In a syringe pump this part holds the upper ends of a vertical ball screw and two guide rods, and ties them to the frame. With x to the right and y backward from the screw's axis, the main rod stands at (-19, 0) with an 8 mm spigot 13 mm long, whose shoulder carries the part; the second stands at (13.5, 4) with a 4 mm spigot 5 mm long. The screw's 6 mm journal runs in a 686 bearing, 13 x 5 mm, which must float axially and lie flush with the top. Two frame ribs offer faces at y -4, each 8 mm wide, with M4 threads at x -31.5 and 14.5, 10 mm above the shoulder; the frame's plate lies at y -13 and a circuit board at x 18.5. The carriage's offset load puts up to 170 N sideways on the main rod's end. 1,200 are needed a year.

The rod and bearing positions must agree with those at the screw's lower end, so I mill the block from 6061-T6 bar and bore the bearing and main rod seats in one set-up. It is then anodised, with the seats masked.

The ribs' faces lie only 4 mm in front of the screw. A flat front there would cut into the 13 mm bearing seat and leave no wall at the 8 mm rod bore. The middle of the block therefore reaches 6 mm further forward between the ribs, which leaves 3.5 mm in front of the bearing.

The block is 14 mm high, enough for the 13 mm spigot. The bearing seat is 5.5 mm deep for a 5 mm ring, so the ring can float; an 11 mm hole below leaves a lip. The small rod's seat is blind. Two 4.5 mm holes run through from the back for the M4 screws. The right end stops 0.5 mm short of the board.

The model, in CadQuery:

```python
"""Top block. Holds the upper ends of both rods and of the ball screw.
x = 0 is the middle of the frame's plate, y = 0 the plate's front face and z = 0 the block's underside; the screw's axis stands at (6, 16)."""

import math
import cadquery as cq

CLEAR = {2: 2.4, 2.5: 2.9, 3: 3.4, 4: 4.5}  # ISO 273 medium
LEAD_IN = 0.4
CORNER_R = 3.5  # milled inside corners
FRAME_X = 29.5  # from x = 0 to the left rib's outer edge
RIB_W, RIB_Y = 8, 12
FIX_X = FRAME_X - RIB_W / 2
SCREW_X = 6
SCREW_Y = 16
BEARING_686 = (6, 13, 5, 8.2)
TOP_LIP_D = 11
TOP_SEAT_H = 5.5
GUIDE_X = -13
SPIGOT_D = 8
STAY_X = 19.5
STAY_Y = 20
STAY_SPIGOT_D = 4
STAY_TOP_SEAT = (STAY_SPIGOT_D, 5.5, 6.1)  # reamer, reamed depth, drilled depth
TOP_Z, TOP_H, TOP_FRONT, TOP_BACK, TOP_FIX_Z = 157, 14, 6, 25, 167
BOARD_X = 24.5
RIGHT_RIB_X = BOARD_X - RIB_W
TOP_FIX_X = (-FIX_X, BOARD_X - RIB_W / 2)


def drill_point(d):
    return d / 2 / math.tan(math.radians(70))


def turned(*points):
    """A half section, as (radius, z), revolved about the z axis."""
    return cq.Workplane("XZ").polyline(points).close().revolve(360, (0, 0), (0, 1))


def seat(d, depth, drilled=None):
    """A reamed or bored hole with a lead-in; a blind one ends in its drilled pilot."""
    r, pilot = d / 2, d - 0.2
    floor = [(pilot / 2, -depth), (pilot / 2, -drilled), (0, -drilled - drill_point(pilot))] if drilled else [(0, -depth)]
    return turned((0, 0), (r + LEAD_IN, 0), (r, -LEAD_IN), (r, -depth), *floor)


def seat_from_below(*sizes):
    return seat(*sizes).rotate((0, 0, 0), (1, 0, 0), 180)


def top_block_outline():
    left = RIB_W + CORNER_R - FRAME_X
    right = RIGHT_RIB_X - CORNER_R
    return (
        cq.Workplane("XY")
        .moveTo(-FRAME_X, RIB_Y)
        .lineTo(left - CORNER_R, RIB_Y)
        .tangentArcPoint((left, RIB_Y - CORNER_R), relative=False)
        .lineTo(left, TOP_FRONT)
        .lineTo(right, TOP_FRONT)
        .lineTo(right, RIB_Y - CORNER_R)
        .tangentArcPoint((right + CORNER_R, RIB_Y), relative=False)
        .lineTo(BOARD_X - 0.5, RIB_Y)
        .lineTo(BOARD_X - 0.5, TOP_BACK)
        .lineTo(-FRAME_X, TOP_BACK)
        .close()
    )


screw_lip = cq.Workplane("XY").center(SCREW_X, SCREW_Y).circle(TOP_LIP_D / 2).extrude(TOP_H)
fixings = (
    cq.Workplane("XZ", origin=(0, TOP_BACK, 0))
    .pushPoints([(x, TOP_FIX_Z - TOP_Z) for x in TOP_FIX_X])
    .circle(CLEAR[4] / 2)
    .extrude(TOP_BACK - RIB_Y)
)

result = (
    top_block_outline()
    .extrude(TOP_H)
    .cut(seat(BEARING_686[1], TOP_SEAT_H).translate((SCREW_X, SCREW_Y, TOP_H)))
    .cut(screw_lip)
    .cut(seat_from_below(SPIGOT_D, TOP_H).translate((GUIDE_X, SCREW_Y, 0)))
    .cut(seat_from_below(*STAY_TOP_SEAT).translate((STAY_X, STAY_Y, 0)))
    .cut(fixings)
)
```
